The hub joins a track sprocket to its drive shaft on a small robot. The sprocket is a stack of plastic discs 30 mm thick with a 46 mm bore, clamped by four M5 bolts on a 58 mm circle that come from the inboard side and stand 8 mm out of the stack's outer face.

Measured outward from that face, a bearing housing 36 mm across fills the bore up to -3 mm. The 12 mm shaft carries a sleeve ending at -2 mm and another starting at 15.5 mm, and an end screw clamps everything between them. A 4 mm key, 16 mm long with round ends, stands 1.5 mm out of the shaft from -1 to 15 mm. Torque peaks at 8 N m. 100 a year are needed.

The housing takes up the middle of the sprocket, so the hub has to be a cup: a thin pilot round the housing, and its grip on the shaft outboard. The pilot is 45.9 mm outside, to centre the discs, and 39 mm inside, which leaves 1.5 mm round the housing. Its floor at -2 mm clears the housing's end by 1 mm.

A flange 70 mm across and 8 mm thick takes the bolts in its own threads, so there are no nuts. Beyond it a 26 mm boss runs to 15.5 mm, which gives 17.5 mm of bore on the shaft and covers the whole key.

The key's straight part is 12 mm long. At 8 N m it presses with 8,000 / 6 = 1,330 N on 12 × 1.5 mm, 74 MPa, well under the yield of 6061-T6. So I can turn the hub from aluminium and save mass over steel. The keyway is open at both ends of the bore, so a broach can pass through.

The part in build123d (millimetres):

```python
"""Sprocket hub."""

import math
from build123d import *

DISC_T = 20
WEB_T = 5
WHEEL_BORE = 46
WHEEL_PCD = 58
WHEEL_BOLTS = 4
FLANGE_D = 70
FLANGE_T = 8
SHAFT_D = 12
KEY_W = 4
HUB_KEYWAY_TO = 7.8
DOWN = (Align.CENTER, Align.CENTER, Align.MAX)


def polar(r, degrees):
    return r * math.cos(math.radians(degrees)), r * math.sin(math.radians(degrees))


def bolt_circle(d, count, start=0):
    return [polar(d / 2, start + 360 * k / count) for k in range(count)]


def block(x0, x1, y0, y1, z0, z1, mode=Mode.ADD):
    with Locations(((x0 + x1) / 2, (y0 + y1) / 2, (z0 + z1) / 2)):
        Box(abs(x1 - x0), abs(y1 - y0), abs(z1 - z0), mode=mode)


def holes(places, d, depth):
    """Holes that run down the -Z of each place."""
    with Locations(*places):
        Cylinder(d / 2, depth, align=DOWN, mode=Mode.SUBTRACT)


def rounded(points, on=Plane.XY):
    """A closed outline through (x, y) or (x, y, corner radius)."""
    turn = sum(a[0] * b[1] - a[1] * b[0] for a, b in zip(points, [*points[1:], points[0]]))
    with BuildSketch() as sketch:
        Polygon(*[p[:2] for p in points[::1 if turn > 0 else -1]], align=None)
        for x, y, *r in points:
            if r and r[0]:
                fillet(sketch.vertices().sort_by_distance((x, y, 0))[0], r[0])
    return on * sketch.sketch


def stepped(start, *runs, bore=False, lead=0.5):
    """A turned line (diameter, z) from start through runs of (diameter, end), with lead-in chamfers on its edges."""
    way, line = (1 if bore else -1), []
    for k, (d, end) in enumerate(runs):
        sizes = [lead if not 0 <= j < len(runs) else min(lead, max(way * (runs[j][0] - d), 0) / 6) for j in (k - 1, k + 1)]
        a, b = (round(min(size, (end - start) / 3), 1) for size in sizes)
        line += [(d + 2 * way * a, start)] * (a > 0) + [(d, start + a), (d, end - b)] + [(d + 2 * way * b, end)] * (b > 0)
        start = end
    return line


def half_section(outside, inside=None):
    inside = inside or [(0, outside[0][1]), (0, outside[-1][1])]
    return rounded([(d / 2, z) for d, z in outside + inside[::-1]], Plane.XZ)


HUB_PILOT_L, HUB_L = DISC_T + 2 * WEB_T, 15.5
HUB_OUTSIDE = stepped(-HUB_PILOT_L, (WHEEL_BORE - 0.1, 0), (FLANGE_D, FLANGE_T), (26, HUB_L))
HUB_INSIDE = stepped(-HUB_PILOT_L, (39, -2), (SHAFT_D, HUB_L), bore=True, lead=0.4)
WHEEL_BOLT_SPOTS = bolt_circle(WHEEL_PCD, WHEEL_BOLTS)

with BuildPart() as hub:
    revolve(half_section(HUB_OUTSIDE, HUB_INSIDE), Axis.Z)
    block(0, HUB_KEYWAY_TO, -KEY_W / 2, KEY_W / 2, -3, HUB_L, Mode.SUBTRACT)
    holes([(*p, FLANGE_T) for p in WHEEL_BOLT_SPOTS], 5, FLANGE_T)

result = hub.part
```
